M6 bolts run right through the square tubes of an exoskeleton's back frame to hold plates, trays and brackets. Tightened hard, they would flatten the tube. Design what prevents that.

- Tube: 30 mm outside, 2 mm walls, aluminium.
- Each bolt position has a 10.2 mm hole through both walls, in line.
- The clamped parts and an 18 mm washer lie flat on the tube's outer faces, and must stay tight on them.
- Bolt clamp force: 8 kN.
- It goes in by hand after the frame is welded.
- 120 a year.

A plain sleeve round the bolt carries the clamp force from face to face. The 10.2 mm holes let it pass through the tube's wall, so it can go in after welding; at 10 mm outside it slides in by hand.

The length matters most. At 29.7 mm it is 0.3 mm shorter than the tube is wide. The bolt first draws the walls in by that much, so plate and washer grip the tube itself, and then the sleeve stops it. A sleeve of more than 30 mm would hold the parts off the tube and let them rattle.

The bore is 7 mm, half a millimetre clear of an M6 all round. The 1.5 mm wall leaves 40 mm² of metal: 8,000 / 40 = 200 MPa, below the 240 MPa or more at which 6061-T6 yields. It is sawn from tube and tumbled to take off the burrs.

The model, in CadQuery:

```python
"""Crush sleeve."""

import cadquery as cq

POST = 30
SPACER_D, SLEEVE_WALL, SLEEVE_L = 10, 1.5, POST - 0.3  # sleeves that keep bolts from crushing the tube

result = (
    cq.Workplane("XY")
    .circle(SPACER_D / 2)
    .circle(SPACER_D / 2 - SLEEVE_WALL)
    .extrude(SLEEVE_L)
)
```
